Close off the electronics under a desktop plotter's bed, so that fingers can't reach them from below. Datum: x from the bed's middle, y from its front, z from the table.
- Four M3 threads face down at z = 8.4, at x = -128 and -60, y = 253 and 295.
- The circuit board spans x = -151 to -43 and y = 240 to 300, its top at z = 15. On its rear edge are a USB socket at x = -141 and a supply jack at x = -49.
- A cable bush, 15 across, reaches in from the rear to y = 293 at x = -158, z = 23.
- A rocker switch snaps into a 19.2 x 13 opening at the rear, x = -28, z = 20.
- Room: bed underside z = 38.5, its rear fold y = 302.5, its left fold x = -168.5. A screw head there reaches x = -164.5 and down to z = 26.5.

It goes on from below, with sockets and bush in place. 2,000 a year.

Since the cover rises past sockets that are already fitted, their openings must be notches open to the wall's top, not holes. That suits a folded box: 1 mm DC01, laser-cut, folded four times and powder coated.

The box is 157 x 65.8, with its floor 7.4 above the table. Three walls are 29 high and end 2.1 below the bed. The left wall is only 17 high, so its edge at z = 24.4 passes 2.1 under the screw head.

In the rear wall, one notch from the left end to x = -134.5 clears both bush and USB socket; a second, 11 wide, clears the jack. Both begin at z = 15, level with the board's top. The switch has a closed 19.2 x 13 window, because it must snap behind both ends. Four 3.4 mm holes in the floor take M3 screws, and the corners stay open, which saves welding.

CAD program (CadQuery, mm):

```python
"""Controller cover. x and y count as in the brief; z = 0 is the cover's underside, 7.4 above the table."""

import math

import cadquery as cq

PROFILE = 20
M3_CLEAR = 3.4
FOOT_H = 20
BED_Z = FOOT_H + PROFILE
VENT_X = -94
STANDOFF_Y = 274
STANDOFF_PITCH = (68, 42)
STANDOFF_L = 25
BOARD_T = 1.6
BOARD_Z = BED_Z - STANDOFF_L - BOARD_T
PILLAR_L = 5
USB_X, JACK_X, ROCKER_X, ROCKER_Z = -141, -49, -28, 20
COVER_T = COVER_R = 1
COVER_LEFT, COVER_RIGHT, COVER_FRONT, COVER_REAR = -167, -10, 236, 301.8
COVER_Z = BOARD_Z - PILLAR_L - COVER_T
COVER_H, COVER_LEFT_H = 29, 17  # the left wall ends under the screws of the bed
USB_NOTCH, JACK_NOTCH, NOTCH_Z = 13, 11, 15  # open to the wall's top, so that the cover rises past both sockets and the cable bush
ROCKER_CUT = (19.2, 13)
STANDOFFS = [(VENT_X + i * STANDOFF_PITCH[0] / 2, STANDOFF_Y + j * STANDOFF_PITCH[1] / 2) for i in (-1, 1) for j in (-1, 1)]


def fold(start, out, toward, width, length, t, r):
    """A right-angled flange. Its bend begins at start, on the sheet's outer face, runs on along out and turns toward the inside; length is measured outside."""
    plane = cq.Plane(origin=start, xDir=out, normal=cq.Vector(out).cross(cq.Vector(toward)))
    c = math.sqrt(0.5)
    return (
        cq.Workplane(plane)
        .moveTo(0, 0)
        .threePointArc(((r + t) * c, (r + t) * (1 - c)), (r + t, r + t))
        .lineTo(r + t, length)
        .lineTo(r, length)
        .lineTo(r, r + t)
        .threePointArc((r * c, r + t - r * c), (0, t))
        .close()
        .extrude(width / 2, both=True)
    )


COVER_NOTCHES = ((COVER_LEFT, USB_X + USB_NOTCH / 2), (JACK_X - JACK_NOTCH / 2, JACK_X + JACK_NOTCH / 2))
COVER_WINDOWS = [((left + right) / 2, NOTCH_Z + COVER_H / 2, (right - left, COVER_H)) for left, right in COVER_NOTCHES] + [(ROCKER_X, ROCKER_Z, ROCKER_CUT)]

edge = COVER_T + COVER_R
x, y = (COVER_LEFT + COVER_RIGHT) / 2, (COVER_FRONT + COVER_REAR) / 2
w, h = COVER_RIGHT - COVER_LEFT - 2 * edge, COVER_REAR - COVER_FRONT - 2 * edge

cover = (
    cq.Workplane("XY")
    .moveTo(x, y)
    .rect(w, h)
    .pushPoints(STANDOFFS)
    .circle(M3_CLEAR / 2)
    .extrude(COVER_T)
)
for side in (-1, 1):
    cover = cover.union(fold((x, y + side * h / 2, 0), (0, side, 0), (0, 0, 1), w, COVER_H, COVER_T, COVER_R))
    cover = cover.union(fold((x + side * w / 2, y, 0), (side, 0, 0), (0, 0, 1), h, COVER_H if side > 0 else COVER_LEFT_H, COVER_T, COVER_R))
for at_x, at_z, (wide, high) in COVER_WINDOWS:
    cover = cover.cut(cq.Workplane("XY").box(wide, 2 * edge, high).translate((at_x, COVER_REAR, at_z - COVER_Z)))

result = cover
```
